Where the coils of a twelve-tooth stator turn round the rear end of the iron, something must keep wire off metal, hold the wire ends and carry a circuit board.

From the stack's rear face and the motor's axis:
- Teeth: 2.5 mm wide, every 30°, with shoes from 10.2 to 11.1 mm out. The slots between them have mouths 1.6 mm wide, which must stay open for the winding needle, and run out to 16.8 mm; their film liners stand 2.4 mm out of the stack.
- End turns: up to 2.5 mm thick.
- Terminal pins: 0.5 mm thick, pressed in, two per tooth, 10.55 mm out and 1 mm either side of the tooth's middle.
- Circuit board: ring of 35.2 mm outside, seated at 5.45 mm.
- Rotor, which enters from the front end: 19.8 mm across up to 1.3 mm, then 19 mm up to 2.8 mm.
- Housing bore: 37 mm. Potting resin must reach the end turns from outside.
- Coils reach 115 °C; flame-retardant material is required.
- 20,000 a year.

Thin walls, heat and pressed pins suit a moulding in PBT-GF30 V0, parted on the face that lies on the stack.

Twelve arms 2.45 mm thick cover the teeth and just bury the liners' ends. An inner and an outer wall, each rising to 4.15 mm, keep the end turns on this bed.

The pins need more wall than the bed does. With a bore of 20.6 mm, only 0.05 mm would remain inside each pin. From 2.15 mm upward, clear of the rotor's widest part, the bore narrows to 19.8 mm, which leaves about 0.45 mm either side. Each pin hole is 1.5 mm deep.

The outer wall goes on up to 5.45 mm to carry the board, 0.5 mm above the thickest end turns. Twelve gaps 4 mm wide in this upper part let resin in. The outside is 35.6 mm, so resin also flows between insulator and housing.

Walls square to the parting face would drag in the mould, so all have at least 0.5° of draft, which is 0.036 mm a side over 4.15 mm. Only the pin holes stay straight: they are short, and must grip. The slots widen away from the stack, so that the liners still pass. The bore narrows that way instead, as only a core from the stack's side can form it below its narrow part; the rotor still has 0.39 mm of room a side.

CAD program (build123d, mm):

```python
"""Rear insulator. It also carries the terminal pins and the connection board."""

import math
from build123d import *

DRAFT, WALL_DRAFT = 1, 0.5
TEETH, FIRST_TOOTH = 12, 15
STATOR_BORE = 20.4
TOOTH_W, SLOT_MOUTH, SHOE_TIP, SHOE_ROOT, SLOT_FLOOR, SLOT_R = 2.5, 1.6, 10.7, 11.1, 16.8, 0.4
LINER_OVER = 2.4
INSULATOR_D, INSULATOR_BORE, INSULATOR_FLOOR = 35.6, 20.6, LINER_OVER + 0.05
BED_BORE, BED_D, INSULATOR_H, END_TURN_ROOM = 22.6, 34, INSULATOR_FLOOR + 1.7, 3  # the end turns' bed, its walls, and the room over it
BOARD_SEAT, VENT_W = INSULATOR_FLOOR + END_TURN_ROOM, 4  # the rear wall carries the board, and has gaps for the resin
LIP_BORE, LIP_Z = 19.8, INSULATOR_FLOOR - 0.3  # the rear insulator's inner wall is thicker, for the pins
PIN_D = 0.5
PIN_FOOT = INSULATOR_H - 1.5
PIN_AT = ((10.55, -1), (10.55, 1))
UP = (Align.CENTER, Align.CENTER, Align.MIN)


def polar(radius, angle):
    return radius * math.cos(math.radians(angle)), radius * math.sin(math.radians(angle))


def slope(angle):
    return math.tan(math.radians(angle))


def outline(corners, plane=Plane.XY):
    """A sketch through corners (u, v) or (u, v, radius)."""
    with BuildSketch(plane) as shape:
        with BuildLine():
            FilletPolyline(*[c[:2] for c in corners], radius=[c[2] if c[2:] else 0 for c in corners], close=True)
        make_face()
    return shape.sketch


def drafted(sketch, amount, angle):
    """A level sketch extruded along z, with sides that lean in by angle (outward, if it is negative)."""
    with BuildPart() as prisms:
        for face in sketch.faces():
            prism = extrude(face, abs(amount), dir=(0, 0, amount), mode=Mode.PRIVATE).solid()
            add(prism.draft([side for side in prism.faces() if abs(side.normal_at().Z) < 0.5], Plane(face.center(), z_dir=(0, 0, amount)), angle))
    return prisms.part


def slot_corners():
    """One slot of the stator, about +x, from its mouth round to its mouth."""
    half = 180 / TEETH
    flank = lambda x: x * slope(half) - TOOTH_W / 2 / math.cos(math.radians(half))
    side = [(STATOR_BORE / 2 - 1, SLOT_MOUTH / 2, 0), (SHOE_TIP, SLOT_MOUTH / 2, 0), (SHOE_ROOT, flank(SHOE_ROOT), 0), (SLOT_FLOOR, flank(SLOT_FLOOR), SLOT_R)]
    return [(x, -y, r) for x, y, r in side] + side[::-1]


def on_tooth(tooth, point):
    """A point about the tooth at that angle."""
    x, y = point
    return polar(math.hypot(x, y), tooth + math.degrees(math.atan2(y, x)))


TOOTH_ANGLES = [FIRST_TOOTH + 360 / TEETH * k for k in range(TEETH)]
PINS = [on_tooth(tooth, point) for tooth in TOOTH_ANGLES for point in PIN_AT]


# Slots and vents widen away from the stack; the bore narrows, as its core comes from the stack's side
lean = slope(WALL_DRAFT)
outside, upper_lean = INSULATOR_D / 2 - INSULATOR_H * lean, (BOARD_SEAT - INSULATOR_H) * slope(2 * DRAFT)
SECTION = [(INSULATOR_BORE / 2, 0), (INSULATOR_D / 2, 0), (outside, INSULATOR_H), (outside - upper_lean, BOARD_SEAT),
           (BED_D / 2 + (BOARD_SEAT - INSULATOR_FLOOR) * lean, BOARD_SEAT), (BED_D / 2, INSULATOR_FLOOR), (BED_BORE / 2, INSULATOR_FLOOR),
           (BED_BORE / 2 - (INSULATOR_H - INSULATOR_FLOOR) * lean, INSULATOR_H), (LIP_BORE / 2 - (INSULATOR_H - LIP_Z) * lean, INSULATOR_H),
           (LIP_BORE / 2, LIP_Z), (INSULATOR_BORE / 2 - LIP_Z * lean, LIP_Z)]
VENT = [(BED_D / 2 + i * VENT_W / 2, j * VENT_W / 2) for i, j in ((-1, -1), (1, -1), (1, 1), (-1, 1))]
slot = drafted(outline(slot_corners()), BOARD_SEAT, -WALL_DRAFT)
vent = drafted(outline(VENT, Plane.XY.offset(INSULATOR_H)), BOARD_SEAT - INSULATOR_H, -WALL_DRAFT)

with BuildPart() as insulator:
    revolve(outline(SECTION, Plane.XZ), Axis.Z)
    with PolarLocations(0, TEETH):
        add(slot, mode=Mode.SUBTRACT)
        add(vent, mode=Mode.SUBTRACT)
    with Locations(*[(*at, PIN_FOOT) for at in PINS]):
        Cylinder(PIN_D / 2, INSULATOR_H, align=UP, mode=Mode.SUBTRACT)

result = insulator.part
```
